All plugs of a robot arm enter at the back of its base, through a 220 × 100 mm window that this part closes to IP54. Positions are from the window's middle. The cast face offers 272 × 150 mm of flat and six M5 threads at x = 0 and ±125, y = ±60 mm; a foam gasket with 4 mm spacers round the screws lies between. The part carries two heavy-duty sockets, each with a 43 × 113 mm flange, a body that needs a 35 × 86 mm cutout, and four M4 screws at 32 × 103 mm, plus two bulkhead air fittings with M14 threads and 19 mm hexagons. Fitters push plugs home by hand and latch them. The socket screws can't be reached from behind. One per robot, 300 a year.

Hand forces on the plugs and the spring of the gasket call for a stiff flat plate: S235, 4 mm thick, laser-cut to 268 × 138 mm. Four millimetres also gives the M4 socket screws a full thread in the plate itself, so no nuts are needed behind. An M4 × 8 through the socket's 4 mm flange ends flush with the back and doesn't dig into the gasket.

One socket stands upright at x = −68. The other lies level at the upper right, centred on (42, 24), which frees the lower right corner for both air fittings, 36 mm apart in 14.5 mm holes. The two flanges keep 32 mm between them for the latches, and every cutout falls inside the window. Six 5.5 mm holes match the base. The plate is tumbled and powder-coated with its threads plugged.

The model, in OpenSCAD:

```openscad
// Connector plate.

$fn = 96;

CLEARANCE = 5.5;  // M5
SOCKET_THREAD = 4;  // M4, tapped through the plate

PLATE_SCREWS = [for (i = [-1, 0, 1], j = [-1, 1]) [i * 125, j * 60]];
CONNECTOR_PLATE = [268, 138];
CONNECTOR_PLATE_T = 4;
SOCKET_CUTOUT = [35, 86];
SOCKET_SCREWS = [for (i = [-1, 1], j = [-1, 1]) [i * 16, j * 51.5]];
SOCKETS = [[-68, 0, 0], [42, 24, 90]];  // power, encoders: x, y, angle
AIR_INLETS = [[40, -30], [76, -30]];
AIR_INLET_D = 14;
corner = 6;
cutout_corner = 3;

module rounded_rectangle(size, r) {
    offset(r = r)
        square([size[0] - 2 * r, size[1] - 2 * r], center = true);
}

module holes(spots, d) {
    for (p = spots)
        translate(p)
            circle(d = d);
}

module socket() {
    rounded_rectangle(SOCKET_CUTOUT, cutout_corner);
    holes(SOCKET_SCREWS, SOCKET_THREAD);
}

linear_extrude(height = CONNECTOR_PLATE_T)
    difference() {
        rounded_rectangle(CONNECTOR_PLATE, corner);
        holes(PLATE_SCREWS, CLEARANCE);
        holes(AIR_INLETS, AIR_INLET_D + 0.5);
        for (s = SOCKETS)
            translate([s[0], s[1]])
                rotate(s[2])
                    socket();
    }
```
